Torque passes from a gearmotor to a robot's track through this piece, the inner half of a two-part sprocket. The motor's plastic shaft is 5.4 mm in diameter with flats 3.7 mm apart, and stands 9 mm out of the gearbox. The toothed disc's near face must lie 9.8 mm from the gearbox. On its far side the disc meets the outer half's 24 mm drum, which has a spigot 7.8 mm wide and 1 mm high, pilot holes for three 2.9 × 13 mm screws with 5.5 mm heads at 8.6 mm radius, and two conical pegs, 3.2 mm at the root, 1.6 mm high and tapered 10° a side, at 9.2 mm radius, 60° either side of one screw. Twelve teeth drive links of 14.3 mm pitch with knuckles of 3.2 mm radius, through slits 2.6 mm wide that flare to 4.4 mm. Stall torque is 0.06 N m, and skid turns pull the sprocket sideways. 600 are needed yearly.

Flats carry the torque, and something else must stop the sprocket walking off in a turn. So the hub has a blind socket with two flats, and a set screw that bears on one of them.

The socket has 0.2 mm of play and grips 8 mm of shaft. At stall the flats press with about 60 / 2.6 = 23 N on 16 mm² of one and, beside the set screw's hole, 11 mm² of the other, or 1.5 and 2 MPa, which printed PETG bears. The hub is 11 mm in diameter, with 2.7 mm of wall round the shaft except at the nut's pocket, and just clears the three screw heads. It is 8.8 mm long and ends 1 mm from the gearbox.

A thread cut in the print could strip, so a boss beside the hub holds a captive M3 nut for the set screw. The nut drops in from the open end. Its pocket leaves 1.15 mm of wall beside the flat. Held at both ends across the pocket's 5.8 mm, and 4.6 mm high without the screw's hole, that wall bends under the 23 N at about (23 × 5.8 / 8) / (4.6 × 1.15² / 6) = 16 MPa, and printed PETG bears some 40.

The piece prints on its disc with the hub up. The disc is 2 mm thick, and its teeth are bevelled from both faces to enter the slits. A recess and two tapered holes centre and time it on the outer half.

The model, in CadQuery:

```python
"""Inner sprocket. z = 0 is the face that meets the outer half's drum."""

import math
import cadquery as cq

PITCH = 14.3
TEETH = 12
STEP = 360 / TEETH
TRACK_X = 67
KNUCKLE_R = 3.2
PITCH_R = PITCH / 2 / math.sin(math.pi / TEETH)
DISC_X = 6.2  # each disc's middle from the track's middle
DISC_T = 2
TOOTH_R = 3.7
TOOTH_CHAMFER = 0.6  # on the face that lies on the print bed
TOOTH_TAPER, TOOTH_TAPER_L = 0.8, 3.5  # on the other face
SEAT_R = KNUCKLE_R + 0.4
ROOT_R = PITCH_R - KNUCKLE_R - 0.1  # the loop's only slack: 0.6 of its 400
SEAT_X = (ROOT_R + SEAT_R) * math.cos(math.pi / TEETH)
SEAT_Y = (ROOT_R + SEAT_R) * math.sin(math.pi / TEETH)
CROWN_R = SEAT_X - math.sqrt((TOOTH_R + SEAT_R) ** 2 - SEAT_Y**2)  # centre of a tooth's round
TIP_R = CROWN_R + TOOTH_R
PETAL_IN = 12.5
PETAL_OUT = 22.5
SPOKE_W = 2.2
SPIGOT_D, SPIGOT_H = 8, 1
PEG_D = 3.2
PEG_TAPER = 10
PEG_PLAY = 0.1
PEG_R, PEG_ANGLE = 9.2, 60  # between the screws
HUB_D = 11
HUB_SCREW_R = 8.6
HUB_SCREWS = 3
SOCKET_PLAY = 0.2
BOSS_R, BOSS_W, BOSS_H = 9.8, 8.8, 7  # for the set screw and its nut
SET_SCREW_Z = 5.7
SET_NUT_R = 3.1
BOX_W = 18.8
SHAFT_D, SHAFT_FLAT, SHAFT_OUT = 5.4, 3.7, 9
SHEET = 3
SLOT_PLAY = 0.3
BRACKET_X = 51.5
CLEAR_D = 3.4
NUT_AF = 5.5
NUT_H = 4
MOTOR_X = BRACKET_X - SHEET / 2 - BOX_W / 2
HUB_L = TRACK_X - DISC_X - DISC_T / 2 - (MOTOR_X + BOX_W / 2 + 1)


def turned(point, steps):
    x, y = point
    a = math.radians(steps * STEP)
    return x * math.cos(a) - y * math.sin(a), x * math.sin(a) + y * math.cos(a)


def outline_sprocket():
    """Twelve round teeth between the knuckles' seats."""
    reach = TOOTH_R / (TOOTH_R + SEAT_R)
    flank = (CROWN_R + (SEAT_X - CROWN_R) * reach, SEAT_Y * reach)
    lower = (flank[0], -flank[1])
    outline = cq.Workplane("XY").moveTo(*lower)
    for n in range(TEETH):
        outline = (
            outline
            .threePointArc(turned((TIP_R, 0), n), turned(flank, n))
            .threePointArc(turned((ROOT_R, 0), n + 0.5), turned(lower, n + 1))
        )
    return outline.close()


def petal_window():
    """The window under a tooth, between two spokes."""
    half = math.pi / TEETH
    beside_spoke = lambda x: x * math.tan(half) - SPOKE_W / 2 / math.cos(half)
    petal = (
        cq.Sketch()
        .polygon([
            (PETAL_IN, -beside_spoke(PETAL_IN)), (PETAL_OUT, -beside_spoke(PETAL_OUT)),
            (PETAL_OUT, beside_spoke(PETAL_OUT)), (PETAL_IN, beside_spoke(PETAL_IN)),
            (PETAL_IN, -beside_spoke(PETAL_IN)),
        ])
        .vertices(">X").fillet(3.5)
        .reset()
        .vertices("<X").fillet(0.8)
        .reset()
    )
    return cq.Workplane("XY").placeSketch(petal).extrude(DISC_T)


def toothed_disc():
    """The teeth are thinned from both faces, so that they find the links' slits in a skid turn."""
    disc = outline_sprocket().extrude(DISC_T).faces("<Z").edges().chamfer(TOOTH_CHAMFER)
    taper = (
        cq.Workplane("XZ")
        .polyline([
            (TIP_R - 2 * TOOTH_TAPER_L, DISC_T + TOOTH_TAPER),
            (TIP_R + TOOTH_TAPER_L, DISC_T - 2 * TOOTH_TAPER),
            (TIP_R + TOOTH_TAPER_L, DISC_T + TOOTH_TAPER),
        ])
        .close()
        .revolve(360, (0, 0), (0, 1))
    )
    disc = disc.cut(taper)
    petal = petal_window()
    for n in range(TEETH):
        disc = disc.cut(petal.rotate((0, 0, 0), (0, 0, 1), n * STEP))
    return disc


peg_holes = (
    cq.Workplane("XY")
    .polarArray(PEG_R, -PEG_ANGLE, 2 * PEG_ANGLE, 2)
    .circle((PEG_D + PEG_PLAY) / 2)
    .extrude(DISC_T, taper=PEG_TAPER)
)
hub = cq.Workplane("XY", origin=(0, 0, DISC_T)).circle(HUB_D / 2).extrude(HUB_L)

# TT shaft, 5.4 with 3.7 flats
socket = (
    cq.Workplane("XY", origin=(0, 0, DISC_T + HUB_L))
    .circle((SHAFT_D + SOCKET_PLAY) / 2)
    .extrude(1 - SHAFT_OUT)
    .intersect(
        cq.Workplane("XY")
        .rect(SHAFT_FLAT + SOCKET_PLAY, HUB_D)
        .extrude(2 * (DISC_T + HUB_L))
    )
)

# boss over one flat
boss_l = BOSS_R - SHAFT_D / 2 + 0.4
boss = (
    cq.Workplane("XY", origin=(-BOSS_R + boss_l / 2, 0, DISC_T))
    .rect(boss_l, BOSS_W)
    .extrude(BOSS_H)
    .edges("|Z").fillet(0.8)
)

# the nut drops into this pocket, which keeps it from turning
nut_w = (NUT_AF + SLOT_PLAY) / 2
nut_r = nut_w / math.cos(math.pi / 6)
nut_pocket = (
    cq.Workplane("YZ", origin=(-SET_NUT_R, 0, SET_SCREW_Z))
    .polyline([
        (-nut_w, HUB_L), (-nut_w, -nut_r / 2), (0, -nut_r),
        (nut_w, -nut_r / 2), (nut_w, HUB_L),
    ])
    .close()
    .extrude(-NUT_H - SLOT_PLAY)
)
set_screw = cq.Workplane("YZ", origin=(0, 0, SET_SCREW_Z)).circle(CLEAR_D / 2).extrude(-BOSS_R)

spigot = cq.Workplane("XY").circle(SPIGOT_D / 2).extrude(SPIGOT_H + 0.2)
hub_screws = (
    cq.Workplane("XY")
    .polarArray(HUB_SCREW_R, 0, 360, HUB_SCREWS)
    .circle(CLEAR_D / 2)
    .extrude(DISC_T)
)

result = (
    toothed_disc()
    .cut(peg_holes)
    .union(hub)
    .cut(socket)
    .faces(">Z").edges().chamfer(0.4)
    .union(boss)
    .cut(nut_pocket)
    .cut(set_screw)
    .cut(spigot)
    .cut(hub_screws)
)
```
